Close the underside of a 171 g quadcopter and carry its rear arms. Ground is z = 0, the middle x = 0, the tail +y; millimetres.

- Hull rim: z = 17, x = ±20.8, y = -53 to 49; over the rear arms its shoulders reach x = ±31. Screw bosses end at z = 22 at (±16.2, -30.6) and z = 17 at (±23.5, 45.2).
- Arm barrels: bore 5.75, height 7.2, from z = 17.2 at (±26, 32.4), under hull collars with sockets 1.9 deep. A blow brings 1.2 N m.
- Detent springs, 20.6 x 3.6 x 1.15, stand on edge at x = ±20.3 beside them.
- Battery: 33.4 wide, underside z = 16.4, enters from the tail. Its runners reach x = ±9, z = 12.6; its latch barb reaches z = 11.4 and pulls tailward at y = 45.3.
- Plug: 12 x 5, foot z = 14, y = -29.9.
- Camera: 8 x 8, looking down, y = -43.
- Rear motor leads: three a side, 1 thick; their slack hangs beside the battery at x = ±20, y = 25 to 35.
- Driver access: (±13, 41).

Keep 9 above ground. Yearly: 100,000.

So many seats in one piece call for a moulding. I use ABS, cored from above, with a floor and rim of 1 mm; the sloping sides between them are 1.35 mm, and the forks under the arms are solid, 2.4 mm. The keel lies at z = 10, which leaves room under the battery for its runners and latch.

The arm's moment decides the pivots. Each post is 5.6 mm thick, runs right through the barrel and enters the hull's collar by 1.9 mm, so both ends are held. A screw passes up through it. Slotted posts beside it take the ends of the detent spring.

Two rails at x = ±9.8, 1.1 mm thick, carry the battery with 0.1 mm of play and guide its runners between them. At the tail, a sill with its face at y = 45.6 catches the latch.

Thin walls would let the long rim spread, so six lips stand 1.3 mm up inside the hull's wall. Each is a pair of 0.9 mm ribs. Pockets hold plug and camera, and five slots let air in.

The part in FreeCAD (millimetres):

```python
"""Belly cover."""

import math
import FreeCAD as App
import Part
from FreeCAD import Vector

WALL, RIB = 1.2, 1.1
SLOPE, CORE_SLOPE = math.tan(math.radians(1)), math.tan(math.radians(0.6))  # draft of walls and of bores
SHUT_OFF = math.tan(math.radians(4))  # lean of the edges along which the halves of a mould meet
INSIDE_R = 0.6  # where two walls meet
GAP = 0.1
ARC = -1  # marks the middle point of an arc in an outline; a positive third number rounds that corner
CLEAR_D = 1.9
COUNTERBORE_D = 3.5
CUP_D = 5.6
SHELL_SCREWS = [(22.8, -53.5), (13, 41)]
SPLIT_Z, FRONT_Y = 17, -53
HULL_FOOT = [(19, FRONT_Y), (20.8, -50), (20.8, -16.8), (20.7, 15, ARC), (20.3, 45.3), (19.5, 47.6, ARC), (17.3, 48.6), (0, 49, ARC)]
CHIN_Z = 31.5
SHOULDER = [(17, 12.6), (31.4, 28.8, 3.5), (31.4, 45.6, 4), (27, 48.6, 4), (17, 48.6)]
BELLY_SCREWS = [(16.2, -30.6), (23.5, 45.2)]
BELLY_CUP_Z = 22
BELLY_EDGE_Z, KEEL_Z, BELLY_WALL = 14.6, 10, 1
KEEL = [(14.8, -52.6), (15.8, -50), (15.8, -16.8), (15.7, 15, ARC), (15.4, 43.3), (14.7, 45, ARC), (13, 45.8), (0, 46.2, ARC)]
RAIL_X, LIP_YS = 9.8, (-43, -11, 5)
LIP_X, LIP_W, LIP_T, LIP_H, LIP_PITCH = 19.5, 1.5, 0.9, 1.3, 7  # the lips that stand up inside the hull's wall
BELLY_VENTS, BELLY_VENT = (-6, -3, 0, 3, 6), (-8, 1.4, 24)  # x; y, width and length
DOWN_CAMERA_Y = -43
FENCE_Z = 26  # a fence keeps the rear leads' slack out of the battery bay
FORK_X = 18.6  # where the lower forks begin
REAR_PIVOT = (26, 32.4, 12.5)
BEAM = 4.6
REAR_ROOT = (4.7, 11.5)
BARREL_H = 7.2
POST_D = 5.6
END_PLAY = 0.1
LAND_D = 8.8
COLLAR_DEPTH = 1.9
PIVOT_SCREW_L, PIVOT_GRIP, LEAD_IN = 13, 3.7, 0.3
LEAF_L, LEAF_T, LEAF_H, LEAF_SPAN = 20.6, 1.15, 3.6, 19
LEAF_STANDOFF = 0.5
LENS_D = 5.4
LENS_L = 2.2
MODULE_W = 8
PACK_HALF = 16.7
PACK_Y = (-27.4, 55.4)
PACK_Z = (16.4, 29.6)
MOUTH_CHAMFER = 0.5
LATCH_HALF = 6.8
LATCH_Z = 12.6
CATCH_Y = 45.6
PLUG = (12, 5)
PLUG_Z = (14, CHIN_Z - 0.2)
PLUG_Y = PACK_Y[0] - PLUG[1] / 2


def both(points):
    """Points of the left side, and their twins on the right."""
    return [*points, *[(-p[0], *p[1:]) for p in reversed(points) if p[0]]]


def box(x0, x1, y0, y1, radius=0):
    return [(x0, y0, radius), (x1, y0, radius), (x1, y1, radius), (x0, y1, radius)]


def patch(x, y, width, length, radius=0):
    return box(x - width / 2, x + width / 2, y - length / 2, y + length / 2, radius)


def corners_of(points):
    """Each corner with the directions to its two neighbours, and its mark."""
    for before, here, after in zip(points[-1:] + points[:-1], points, points[1:] + points[:1]):
        corner = Vector(here[0], here[1], 0)
        back = (Vector(before[0], before[1], 0) - corner).normalize()
        ahead = (Vector(after[0], after[1], 0) - corner).normalize()
        yield corner, back, ahead, (*here, 0)[2]


def inset(points, by):
    """A counter-clockwise outline with every side moved inward."""
    moved = []
    for corner, back, ahead, mark in corners_of(points):
        first, second = Vector(back.y, -back.x, 0), Vector(-ahead.y, ahead.x, 0)
        spot = corner + (first + second) * (by / (1 + first.dot(second)))
        moved.append((spot.x, spot.y, max(mark - by, 0.15) if mark > 0 else mark))
    return moved


def outline(points, height=0):
    nodes = []
    for corner, back, ahead, mark in corners_of(points):
        corner = corner + Vector(0, 0, height)
        if mark > 0:
            half = back.getAngle(ahead) / 2
            run, sag = mark / math.tan(half), mark / math.sin(half) - mark
            nodes += [(corner + back * run, False), (corner + (back + ahead).normalize() * sag, True), (corner + ahead * run, False)]
        else:
            nodes.append((corner, mark == ARC))
    edges = []
    for (start, on_arc), (middle, is_arc), (end, _) in zip(nodes, nodes[1:] + nodes[:1], nodes[2:] + nodes[:2]):
        if is_arc:
            edges.append(Part.Arc(start, middle, end).toShape())
        elif not on_arc:
            edges.append(Part.LineSegment(start, middle).toShape())
    return Part.Wire(edges)


def lofted(*levels):
    """A solid through outlines, each given with its height."""
    return Part.makeLoft([outline(points, height) for height, points in levels], True, True)


def prism(points, start, end):
    return Part.Face(outline(points, start)).extrude(Vector(0, 0, end - start))


def drafted(points, tip, root, slope=SLOPE):
    """A rib or pocket of this outline at its tip, which widens toward its root."""
    return lofted((tip, points), (root, inset(points, -slope * abs(root - tip))))


def turned_part(profile, at):
    """A round part from its (radius, z) outline."""
    section = Part.makePolygon([at + Vector(r, 0, z) for r, z in profile + profile[:1]])
    return Part.Face(section).revolve(at, Vector(0, 0, 1), 360)


def posts(places, d, tip, root, slope=SLOPE):
    """Round posts or core pins of diameter d at the tip, which widen toward the root."""
    grown = d / 2 + slope * abs(root - tip)
    section = [(0, tip), (d / 2, tip), (grown, root), (0, root)]
    return Part.makeCompound([turned_part(section, Vector(place[0], place[1], 0)) for place in places])


def holes(places, d, start, end):
    return Part.makeCompound([Part.makeCylinder(d / 2, end - start, Vector(place[0], place[1], start)) for place in places])


def across(profile, reach=45):
    """A side view (y, z) drawn through the whole body."""
    side = Part.makePolygon([Vector(-reach, y, z) for y, z in profile + profile[:1]])
    return Part.Face(side).extrude(Vector(2 * reach, 0, 0))


def eased(room, chosen, radius=INSIDE_R):
    """A hollow with those edges rounded whose middles are chosen."""
    return room.makeFillet(radius, [edge for edge in room.Edges if chosen(edge.CenterOfMass)])


def with_twin(part):
    return part.fuse(part.mirror(Vector(0, 0, 0), Vector(1, 0, 0)))


POST_H = BARREL_H + END_PLAY + COLLAR_DEPTH
REAR_LAND = (*REAR_PIVOT[:2], REAR_PIVOT[2] + REAR_ROOT[0])
PIVOT_SEAT = POST_H + PIVOT_GRIP - PIVOT_SCREW_L  # of the screw's head, above the land


def post_r(height):
    return POST_D / 2 - CORE_SLOPE * height


def pivot_post(land, foot_z):
    """The post of a left arm, with the land on which its barrel turns."""
    foot, root, tip = foot_z - land[2], LEAD_IN / 2, POST_H - LEAD_IN
    return turned_part([(0, foot), (LAND_D / 2, foot), (LAND_D / 2, 0), (post_r(0) + root, 0), (post_r(root), root), (post_r(tip), tip),
                        (post_r(tip) - LEAD_IN, POST_H), (0, POST_H)], Vector(*land))


def pivot_screw_hole(land):
    head = holes([land], COUNTERBORE_D, land[2] - 3, land[2] + PIVOT_SEAT)
    return head.fuse(posts([land], CLEAR_D - GAP, land[2] + POST_H + 1, land[2] + PIVOT_SEAT, slope=CORE_SLOPE))


def leaf_x(pivot):
    return pivot[0] - BEAM - LEAF_STANDOFF - LEAF_T / 2


def leaf_posts(land, root_z):
    """Two slotted posts that hold the ends of a detent leaf."""
    x, (_, y, z) = leaf_x(land), land
    back = x - LEAF_T / 2
    pair = Part.makeCompound([drafted(patch(x - 0.25, y + way * (LEAF_SPAN / 2 + 0.9), 3.6, 1.8), z + LEAF_H, root_z) for way in (1, -1)])
    return pair.cut(prism(box(back, back + LEAF_T + 0.2, y - LEAF_L / 2 - GAP, y + LEAF_L / 2 + GAP), z, z + LEAF_H))


SHOULDER_FOOT = inset(SHOULDER, 0.4)


def mouth_chamfer(z, way, edge_y):
    """The lead-in on the upper (way 1) or lower (way -1) edge of the battery bay's mouth."""
    start, run = edge_y - 2 * MOUTH_CHAMFER, 2.4 * MOUTH_CHAMFER + 0.4
    return across([(start - 1, z - way / 2), (start + run, z + way * run / 2), (start + run, z - way / 2)], PACK_HALF + GAP)


def belly_room(wall):
    return lofted((KEEL_Z + wall, inset(both(KEEL), wall * 0.9)), (BELLY_EDGE_Z + wall, inset(both(HULL_FOOT), wall)),
                  (SPLIT_Z + 0.5, inset(both(HULL_FOOT), wall - 0.02)))


KEEL_FLOOR_Z = KEEL_Z + BELLY_WALL
RAIL_Z = PACK_Z[0] - GAP
DOWN_CAMERA_Z = KEEL_Z + LENS_L + GAP
SILL_Z, KEYWAY_HALF = LATCH_Z - 0.15, RAIL_X - RIB / 2 - GAP


def keyway():
    return drafted(box(-KEYWAY_HALF, KEYWAY_HALF, 44, 80), SILL_Z, SPLIT_Z + 1, slope=SHUT_OFF)


def rail():
    """The left rail under the pack, rounded into the floor."""
    tip, root, foot = RIB / 2, RIB / 2 + SLOPE * (RAIL_Z - KEEL_FLOOR_Z), RIB + INSIDE_R
    section = both([(foot, KEEL_Z), (foot, KEEL_FLOOR_Z), (root, KEEL_FLOOR_Z, INSIDE_R), (tip, RAIL_Z)])
    rib = prism(section, -48, -PACK_Y[0]).rotated(Vector(0, 0, 0), Vector(1, 0, 0), 90).translated(Vector(RAIL_X, 0, 0))
    return rib.common(drafted(box(RAIL_X - foot, RAIL_X + foot, PACK_Y[0] + 1, 48), RAIL_Z, KEEL_Z))


def lip(y):
    """A left lip: two ribs on the wall, whose tips stand over the rim."""
    top, wall_x = SPLIT_Z + LIP_H, HULL_FOOT[1][0] - BELLY_WALL / 2
    ribs = Part.makeCompound([drafted(box(LIP_X - LIP_W, wall_x, rib_y - LIP_T / 2, rib_y + LIP_T / 2), top, KEEL_Z)
                              for rib_y in (y - LIP_PITCH / 2, y + LIP_PITCH / 2)])
    return ribs.cut(drafted(box(LIP_X + SLOPE * LIP_H, wall_x + 1, y - LIP_PITCH, y + LIP_PITCH), SPLIT_Z, top))


def vent(x):
    """A slot through the floor, with round ends."""
    y, width, length = BELLY_VENT
    side, straight = width / 2, (length - width) / 2
    return prism([(x + side, y - straight), (x + side, y + straight), (x, y + length / 2, ARC),
                  (x - side, y + straight), (x - side, y - straight), (x, y - length / 2, ARC)], KEEL_Z, KEEL_Z + WALL)


def make_belly_cover():
    front_screws, rear_screws = both(BELLY_SCREWS[:1]), both(BELLY_SCREWS[1:])
    inside = with_twin(rail())
    for part in (
        *[with_twin(lip(y)) for y in LIP_YS],
        with_twin(leaf_posts(REAR_LAND, KEEL_Z)),
        with_twin(drafted(patch(PACK_HALF + 1.05, REAR_PIVOT[1], 1, LEAF_L + 1), FENCE_Z, KEEL_Z)),
        with_twin(prism(patch(FORK_X, REAR_PIVOT[1], RIB, LEAF_L), KEEL_Z, SPLIT_Z)),  # it joins each fence to its fork
        posts(front_screws, CUP_D, BELLY_CUP_Z, KEEL_Z),
        drafted(patch(0, DOWN_CAMERA_Y, MODULE_W + 2.6, MODULE_W + 2.6), DOWN_CAMERA_Z + 1.4, KEEL_Z),
        prism(box(-RAIL_X, RAIL_X, CATCH_Y - 0.5, 48.6), KEEL_Z, SILL_Z + 0.5),
        # pedestal of the battery plug
        drafted(patch(0, PLUG_Y, PLUG[0] + 2.6, PLUG[1] + 2.6), PLUG_Z[0] + 2, KEEL_Z),
    ):
        inside = inside.fuse(part)
    inside = inside.common(belly_room(WALL / 2).fuse(prism(box(-30, 30, FRONT_Y, 47), SPLIT_Z - 1, 30)))

    belly = lofted((KEEL_Z, both(KEEL)), (BELLY_EDGE_Z, inset(both(HULL_FOOT), 0.05)), (SPLIT_Z, both(HULL_FOOT)))
    belly = belly.cut(eased(belly_room(BELLY_WALL), lambda middle: middle.z < KEEL_FLOOR_Z + GAP))
    # lower forks of the rear arms
    forks = with_twin(prism(SHOULDER_FOOT, BELLY_EDGE_Z, SPLIT_Z))
    belly = belly.fuse(forks.cut(prism(box(-FORK_X, FORK_X, 0, 60), 0, 30)))
    belly = belly.fuse(with_twin(pivot_post(REAR_LAND, SPLIT_Z - 0.5)))
    belly = belly.cut(with_twin(pivot_screw_hole(REAR_LAND)))
    belly = belly.fuse(inside)
    for tool in (
        prism(box(-PACK_HALF - 0.3, PACK_HALF + 0.3, 44, 55), RAIL_Z, SPLIT_Z + 1),
        mouth_chamfer(RAIL_Z, -1, HULL_FOOT[-2][1]),
        # the keyway for the pack's runners, and the sill that its latch catches
        keyway(),
        prism(box(-LATCH_HALF - 0.6, LATCH_HALF + 0.6, CATCH_Y - 4, CATCH_Y), KEEL_FLOOR_Z, SPLIT_Z),
        prism(patch(0, PLUG_Y, PLUG[0] + 0.2, PLUG[1] + 0.2), PLUG_Z[0], 30),
        drafted(patch(0, PLUG_Y, PLUG[0] - 1.4, PLUG[1] - 0.4), KEEL_FLOOR_Z, PLUG_Z[0] + 0.1),
        prism(patch(0, DOWN_CAMERA_Y, MODULE_W + 0.2, MODULE_W + 0.2), DOWN_CAMERA_Z, SPLIT_Z),
        holes([(0, DOWN_CAMERA_Y)], LENS_D + 0.2, KEEL_Z, DOWN_CAMERA_Z),
        # ways for the driver to the top shell's screws
        posts(both(SHELL_SCREWS[1:]), COUNTERBORE_D + 0.2, KEEL_Z, SPLIT_Z),
        posts(front_screws, COUNTERBORE_D, BELLY_CUP_Z - WALL, KEEL_Z - 1),
        holes(front_screws + rear_screws, CLEAR_D, BELLY_EDGE_Z - 1, 30),
        holes(rear_screws, COUNTERBORE_D, BELLY_EDGE_Z - 1, SPLIT_Z - WALL),
        Part.makeCompound([vent(x) for x in BELLY_VENTS]),
    ):
        belly = belly.cut(tool)
    return belly.removeSplitter()


result = make_belly_cover()
Part.show(result)
```
